When our vacuum pump draws water vapour, the user lets in some air through a small valve. I want you to design its stem, which shuts the air off and meters it.

The valve body is stainless steel. Heights count upward from its seat, the sharp edge of a 3 mm hole. Above the seat the body is 5.3 mm wide, and air comes in at 4.5 mm through one 1.5 mm cross hole. From 7 to 17 mm, its top, it has an M6 × 0.75 thread. Under the seat a sprung ball comes up to −2.6 mm and must not be touched.

A nylon knob, 28 mm wide, is moulded round the stem's upper end. With the valve shut, the knob's 9 mm boss starts at 18.5 mm and its outer face is at 25 mm. The knob must neither slip nor pull off. One turn should open the valve fully. Allow 0.5 N·m from the fingers. The quantity is 3,000 a year, for rooms of 7 to 40 °C.

A cone on a sharp edge shuts tight and opens gradually, so the stem ends in a 60° needle. One turn lifts it 0.75 mm and opens about 3.2 mm² at the seat. The cross hole has only 1.8 mm², so by then the valve is fully open. The tip is cut off 0.9 mm below the seat and stays 1.7 mm clear of the ball.

Above the needle a 4 mm waist leaves 9.5 mm² round it for the air. The full thread is 6 mm long and stays wholly in the body during that turn. A 4.8 mm relief follows, below the thread's root, so that the tool can run out. It is also the thinnest place that carries the full torque: 16 × 500 ÷ (π × 4.8³) = 23 MPa.

The last 4.5 mm are 6 mm wide and knurled in a diamond pattern, which holds the knob against turning and pulling.

I turn it from brass C360. It cuts cleanly, does not seize in a stainless thread, and is softer than the seat, so the stem wears first.

The model, in build123d:

```python
"""Ballast stem, needle down, as it stands when shut. z = 0 lies 1 mm above the seat."""

from math import radians, tan
from build123d import *

NECK_TOP = 16
STEM_THREAD = (6, 0.75)
STEM_WAIST = 4
STEM_RELIEF = 4.8
STEM_TOP = 21.5
NEEDLE_SEAT_Z = -1
SEAT_D = 3
STEM_TAP_Z = 6


def turned(points):
    """A body of revolution about z from (radius, z) corners."""
    with BuildPart() as body:
        with BuildSketch(Plane.XZ):
            Polygon(*points, align=None)
        revolve(axis=Axis.Z)
    return body.part


def stem_outline():
    """A 60 degree needle, a waist, the thread and the knurled end."""
    r, waist, relief, slope = STEM_THREAD[0] / 2, STEM_WAIST / 2, STEM_RELIEF / 2, 1 / tan(radians(30))
    tip, start = NEEDLE_SEAT_Z - 0.5 * slope, STEM_TAP_Z + 1.5
    return [(SEAT_D / 2 - 0.5, tip), (waist, NEEDLE_SEAT_Z + (waist - SEAT_D / 2) * slope), (waist, start), (r, start + 1), (r, NECK_TOP - 1.5),
            (relief, NECK_TOP - 1.5), (relief, NECK_TOP + 1), (r, NECK_TOP + 1), (r, STEM_TOP - 0.4), (r - 0.4, STEM_TOP)]


outline = stem_outline()

result = turned([(0, outline[0][1]), *outline, (0, STEM_TOP)])
```
